- This part is the foot of an upright square socket on a weight bench. It stands on a beam that slopes at 40 degrees.
- Datum: the point where the socket's axis meets the part's upper face; distances run along the slope, uphill positive.
- Above: a 50.8 mm square tube, cut at 40 degrees and welded on. Its footprint runs from -33 to +33 mm.
- Below: the flat top of a 50 mm wide beam.
- Two M10 bolts come up through the beam at -52 and +15 mm. The first takes a 20 mm washer and a locknut on top. The second ends inside the socket, where no spanner reaches, in a DIN 929 weld nut with a 12.5 mm locating collar.
- Load: up to 2.0 kN straight down from the socket.
- 20,000 a year.

The part has to spread a tube's thin edge over the beam and give two bolts something to pull on. A flat plate does both: 4 mm mild steel, 106 x 54 mm, stamped with its holes in one tool.

It runs from -66 to +40 mm. Downhill it reaches 14 mm past the bolt's centre; uphill it leaves about 7 mm beyond the socket for the weld. The 54 mm width gives 1.6 mm on each side of the socket for a weld bead. The washer at -52 mm stays about 9 mm clear of the socket's wall.

The holes differ: 11 mm for the plain bolt and 12.5 mm for the weld nut's collar, which centres the nut before the socket covers it. The plate is welded to the socket and powder coated with it.

The model, in FreeCAD:

```python
"""Flange. z = 0 is its lower face, so the brief's datum is at z = THICK; x runs uphill."""

import FreeCAD as App
import Part
from FreeCAD import Vector

THICK = 4
M10_HOLE = 11
WELD_NUT_COLLAR = 12.5  # DIN 929 M10
FLANGE_ENDS, FLANGE_W, FLANGE_BOLTS = (-66, 40), 54, (-52, 15)

result = Part.makeBox(
    FLANGE_ENDS[1] - FLANGE_ENDS[0], FLANGE_W, THICK, Vector(FLANGE_ENDS[0], -FLANGE_W / 2, 0)
)
upright = [e for e in result.Edges if e.BoundBox.ZLength > THICK / 2]
result = result.makeFillet(3, upright)
for x, d in zip(FLANGE_BOLTS, (M10_HOLE, WELD_NUT_COLLAR)):
    result = result.cut(Part.makeCylinder(d / 2, THICK, Vector(x, 0, 0)))

Part.show(result)
```
